Beside a moving slide stands a small post that leads a cable chain. This bar carries the post on the slide's flat top. The slide is 80 mm wide and offers two M8 holes, 14 mm deep, 30 mm either side of its middle. Their first 2.5 mm are 12 mm wide seats for centring sleeves, which stay empty here; the other 11.5 mm are threaded.

The post is a flat bar of 10 × 22 mm, its 22 mm side along the travel, centred 51 mm from the slide's middle, so it stands outside the slide's edge. Two M4 threads, 12 mm deep and 11 mm apart along the travel, open in its lower end. Chain and cables weigh about 1 kg, act some 115 mm above the slide, and are shaken at 15 m/s². The yearly number is 300.

The loads are small: 1 kg at 15 m/s² is 15 N, or 1.7 N m at the slide's top. Over the M4 screws' 11 mm pitch that is about 160 N. A plain bar will do, so I saw it from 22 × 12 mm flat in 6061-T6, 98 mm long, and only drill it.

It starts flush with the slide's far edge and overhangs the near one by 18 mm. That overhang lets the post's screws come up from below: their 8 mm counterbores begin 7 mm outside the slide. Sunk 4.5 mm, they keep 7.5 mm of bar under the heads.

Two countersunk M8 screws hold the bar to the slide. Their heads are just under 18 mm across, which leaves 2 mm of metal on either side. At 25 mm long they reach 13 mm into the 14 mm holes. Less the 2.5 mm seats, 10.5 mm of thread hold them, 1.3 times their diameter, which is ample for these loads.

The model, in build123d:

```python
"""Cross bar."""

from collections import namedtuple
from types import SimpleNamespace
from build123d import *

PITCH = {3: 0.5, 4: 0.7, 5: 0.8, 6: 1, 8: 1.25, 10: 1.5, 12: 1}  # ISO 261: coarse, but M12 fine
CLEARANCE = {4: 4.5, 5: 5.5, 6: 6.6, 8: 9, 10: 11}  # ISO 273 medium
COUNTERBORE = {4: 8, 5: 10, 6: 11, 10: 18}  # DIN 974
SUNK_HEAD = 17.92
Buffers = namedtuple("Buffers", "piece d seat proud at")  # at: x and z of each pair
BIG_BUFFERS = Buffers("Buffer", 18, 6, 14, ((22, 72),))  # a pair takes 35 J at half its height, with 10 kN
BIG = SimpleNamespace(
    width=80, height=112, grid=60, thread=8, screw=5,
    fin_top=38, grooves=((13, 18), (22, 26), (30, 34)), groove_depth=7,
    hump=62, hump_top=59, lip=5, lip_depth=2, seat_z=58,
    pockets=(85, 145, 205), pocket_d=14, mount_length=20, key_way=7,
    skirt_z=40, skirt=10, wall=5.5, bulb_top=51, web=14, rib=26, chamber=(32, 6),  # inside of the slide
    cap_gap=2, cap_radius=3.5,
    end_screws=((6, 32, 105), (4, 35, 47)), dowel=(4, 12, 23, 105),  # size, x, z; dowel: size, length, x, z
    plate_buffers=BIG_BUFFERS, cap_buffers=BIG_BUFFERS, home=10, reserve=2,  # home: how far the slide stands out on its front buffers; reserve: from each end of the stroke to the buffers
    motor_z=29, stator_d=48, stator_length=410, winding_length=360, slot=42, slot_depth=18, socket_drop=30,
    rod_d=28, rod_flats=24, rod_thread=10, rod_screw_length=35, washer=(21, 6), washer_room=24,  # DIN 6319 washer pair
    clamp=(67, 24, 6), keeper=(67, 14, 6), clamp_screw=(5, 16, 27),  # width, length, corner radius; screw: size, length, x
    rail=(20, 15.5), rail_margins=(7, 7), rail_screw=(5, 16), rail_recess=(9.5, 8.5), guide_height=28,  # profile rail of size 20
    carriage=(59, 67, 22), carriage_body=40, carriage_flange=9, carriage_holes=(49, 32), carriages=(58, 232), carriage_screw=(5, 20),
    stop=(62, 20, 25), stop_gap=(24, 13), stop_groove=3, stop_holes=(49, (-5, 5)), stop_screw=(5, 35),
)
BAR_WIDTH = 22
BAR_THICKNESS = 12
CROSS_BAR_END = 58
POST_X = 51
POST_SCREW_PITCH = 11
UP = (0, 0, 1)
DOWN = (0, 0, -1)
ON_FACE = (Align.CENTER, Align.CENTER, Align.MAX)
SIDES = (-1, 1)
Holes = namedtuple("Holes", "kind name way at d depth through", defaults=(False,))
Notches = namedtuple("Notches", "name way runs width depth")


def pilot_depth(holes):
    """A blind thread is drilled two pitches deeper."""
    return holes.depth + (0 if holes.through else 2 * PITCH[holes.d])


def drill(features):
    """Cuts sets of holes and notches into the part that is being built."""
    for holes in features:
        if isinstance(holes, Notches):
            for start, end in holes.runs:
                run = Vector(end) - Vector(start)
                plane = Plane(Vector(start) + run / 2, run, holes.way)
                extrude(plane * slot(run.length + holes.width, holes.width), holes.depth, -Vector(holes.way), mode=Mode.SUBTRACT)
            continue
        with Locations(*(Plane(point, z_dir=holes.way).location for point in holes.at)):
            if holes.kind == "countersink":
                Cone(0, holes.d / 2, holes.d / 2, align=ON_FACE, mode=Mode.SUBTRACT)
            else:
                Cylinder(holes.d / 2, holes.depth, align=ON_FACE, mode=Mode.SUBTRACT)
            if holes.kind == "tap" and not holes.through:
                Cylinder(tap_drill(holes.d) / 2, pilot_depth(holes), align=ON_FACE, mode=Mode.SUBTRACT)
            elif holes.kind == "ream":  # the drill's point
                with Locations((0, 0, -holes.depth)):
                    Cone(0, holes.d / 2 - 0.1, 0.3 * holes.d, align=ON_FACE, mode=Mode.SUBTRACT)


def tap_drill(d):
    return round(d - PITCH[d] + 0.01, 1)


def block(xs, ys, zs, mode=Mode.ADD):
    """A box between two values of each of x, y and z, in the part that is being built."""
    with Locations((sum(xs) / 2, sum(ys) / 2, sum(zs) / 2)):
        Box(*(abs(b - a) for a, b in (xs, ys, zs)), mode=mode)


def slot(length, width):
    with BuildSketch() as sketch:
        SlotOverall(length, width)
    return sketch.sketch


def about(middle, length):
    return middle - length / 2, middle + length / 2


def rows(spacing, ys, z):
    """Points in two rows along y."""
    return [(side * spacing / 2, y, z) for y in ys for side in SIDES]


def sunk_screws(name, way, points, size, thickness, sunk=None):
    """Clearance holes with counterbores for cap screws."""
    return [Holes("counterbore", name, way, points, COUNTERBORE[size], sunk or size + 0.5), Holes("drill", name, way, points, CLEARANCE[size], thickness, True)]


def bar_screw_holes():
    points = rows(BIG.grid, [0], BAR_THICKNESS)
    return [Holes("countersink", "slide screws", UP, points, SUNK_HEAD, SUNK_HEAD / 2), Holes("drill", "slide screws", UP, points, CLEARANCE[BIG.thread], BAR_THICKNESS, True)]


def post_points(z):
    return [(POST_X, y, z) for y in about(0, POST_SCREW_PITCH)]


Bar = namedtuple("Bar", "xs thickness holes")
CROSS_BAR = Bar((-BIG.width / 2, CROSS_BAR_END), BAR_THICKNESS, [*bar_screw_holes(), *sunk_screws("post screws", DOWN, post_points(0), 4, BAR_THICKNESS)])
bar = CROSS_BAR

with BuildPart() as part:
    block(bar.xs, about(0, BAR_WIDTH), (0, bar.thickness))
    drill(bar.holes)

result = part.part
```
